We need the piece that joins an upright to the base plate of a bench test rig. Two a year.

Datum: the middle of the upright on the base's top face, y fore-aft. The upright is a 25 x 50 mm bar, 50 along y, and its lower end must lie 50 mm above the base. It has two M8 threads in that end at y = ±8.5, 18 deep, and two 6 mm dowel holes at y = ±19, 9 deep, for pins that are pressed into your piece and stand out 8 mm from it. The base is 13 mm thick, with M6 through-threads every 25 mm, at y = ±12.5, ±37.5, ±62.5 and so on.

The upright pulls up with 575 N while 150 N pushes it fore or aft, 410 mm above the base. Dry laboratory. Its height sets a shaft's alignment with its partner on the other side.

The fore-aft push gives 150 x 0.41 = 62 N m at the sole, so the foot must be long in y and can be narrow in x. I take 25 x 60 flat bar in 6061 on edge, 145 long, and mill top and sole parallel, down to 50 high, since they set the shaft's height.

Four M6 screws go down at ±37.5 and ±62.5. The row at ±12.5 lies under the upright. Over the 125 mm between the outer screws the moment is 500 N, plus 144 N each from the lift. Their heads sink 6.5 mm, and the inner counterbores end 7 mm clear of the upright, so a key reaches them.

The upright's two M8 screws come from below in counterbores 25 deep. That leaves 25 mm under the heads, so M8 x 40 enter the upright by 15. Two dowel holes, 8 deep in the top, hold 6 x 16 pins by a press fit, and these place the upright.

The part in FreeCAD (millimetres):

```python
"""Foot."""

import FreeCAD as App
import Part
from FreeCAD import Vector

CLEAR = {3: 3.4, 4: 4.5, 5: 5.5, 6: 6.6, 8: 9, 10: 10.5}
CBORE = {3: 6.5, 4: 8, 5: 9.5, 6: 11, 8: 15}
DOWEL_D = 6
DOWEL_L = 16
LEAD = 0.5  # lead-in chamfer of every fit
REAM_STOCK, REAM_RUNOUT = 0.2, 1  # the drill is smaller than the reamer and goes deeper
GRID = 25
UPRIGHT_T = 25
FOOT_L, FOOT_H = 145, 50
FOOT_HOLES = [k * GRID for k in (-2.5, -1.5, 1.5, 2.5)]
FOOT_CBORE = 6.5
UPRIGHT_SCREWS = (-8.5, 8.5)
UPRIGHT_CBORE = 25
UPRIGHT_DOWELS = (-19, 19)
Z = Vector(0, 0, 1)


def bore(shape, points, way, d, depth, lead=0):
    """Holes into a face that looks along way."""
    for p in points:
        shape = shape.cut(Part.makeCylinder(d / 2, depth, p, -way))
        if lead:
            shape = shape.cut(Part.makeCone(d / 2 + lead, d / 2, lead, p, -way))
    return shape


def dowel_hole(shape, points, way, depth, d=DOWEL_D):
    shape = bore(shape, points, way, d, depth, LEAD)
    return bore(shape, points, way, DOWEL_D - REAM_STOCK, depth + REAM_RUNOUT)


def counterbore(shape, points, way, d, depth, sunk):
    shape = bore(shape, points, way, CLEAR[d], depth)
    return bore(shape, points, way, CBORE[d], sunk)


foot = Part.makeBox(UPRIGHT_T, FOOT_L, FOOT_H, Vector(-UPRIGHT_T / 2, -FOOT_L / 2, 0))
foot = counterbore(foot, [Vector(0, y, FOOT_H) for y in FOOT_HOLES], Z, 6, FOOT_H, FOOT_CBORE)
foot = counterbore(foot, [Vector(0, y, 0) for y in UPRIGHT_SCREWS], -Z, 8, FOOT_H, UPRIGHT_CBORE)
foot = dowel_hole(foot, [Vector(0, y, FOOT_H) for y in UPRIGHT_DOWELS], Z, DOWEL_L / 2)

result = foot
Part.show(result)
```
